Seven die sets share one bench crimper, and the operator changes them with a screwdriver. One screw holds each die in its jaw. Depths are from the jaw's left face.

- **Jaws:** the lower is 12.0 mm thick, the upper 11.8 mm. The same screw must fit both.
- **Left cheek:** 4.0 or 3.9 mm thick, with a reamed 4.0 mm hole and a 90 degree countersink 6 mm across.
- **Die tongue:** 3.9 mm thick in a 4 mm slot behind that cheek. Its opening is 4.0 mm wide fore and aft, and 4.5 mm high.
- **Right cheek:** threaded M4, beginning 8.0 or 7.9 mm deep.
- **Location:** the screw alone places the die fore and aft, with at most 0.05 mm play in each hole.
- **Load:** the die's shoulders take the crimp force. The screw only keeps the die in its seat.
- **Head:** flush, as terminals are put in from the side.
- **Quantity:** 3,000 a year.

This screw is also a locating pin. An ordinary M4 screw would touch the die with its thread crests, so only the tip is threaded here. The plain shank is 3.97 mm in diameter and runs to 7.5 mm depth, through the left cheek and most of the tongue. It has 0.03 mm play in each.

The last 4.5 mm carry the M4 thread for the right cheek. At 12 mm overall, the tip ends flush in the lower jaw and stands out 0.2 mm from the upper one.

The 90 degree head is 6 mm across and fills the countersink. Two crossed slots, 3.4 mm long, 1 mm wide and 1.2 mm deep, take the screwdriver.

It is turned from 42CrMo4 bar as sold, at about 30 HRC. That gives the slots and thread a tough surface for repeated die changes without heat treatment. The slots are milled and the screw is blackened.

CAD program (build123d, mm):

```python
"""Die screw."""

from build123d import *

JAW_W = 12
PIN_LEAD = 0.4
SLIP = 0.03
DIE_SCREW_HEAD = 6
CHEEK_HOLE = 4
DIE_SCREW_CROSS = (3.4, 1, 1.2)
UP = (Align.CENTER, Align.CENTER, Align.MIN)


def plain_pin(d, length, lead=PIN_LEAD):
    with BuildPart() as pin:
        Cylinder(d / 2, length)
        chamfer(pin.edges().filter_by(GeomType.CIRCLE), lead)
    return pin.part


def make_rod(d, length, lead):
    with BuildPart() as rod:
        with Locations((0, 0, length / 2)):
            add(plain_pin(d, length, lead))
    return rod.part


length, width, depth = DIE_SCREW_CROSS
with BuildPart() as screw:
    Cone(DIE_SCREW_HEAD / 2, 0, DIE_SCREW_HEAD / 2, align=UP)
    add(make_rod(CHEEK_HOLE - SLIP, JAW_W, PIN_LEAD))
    with BuildSketch():  # two milled slots for a cross recess
        with PolarLocations(0, 2, angular_range=180):
            SlotOverall(length, width)
    extrude(amount=depth, mode=Mode.SUBTRACT)

result = screw.part
```
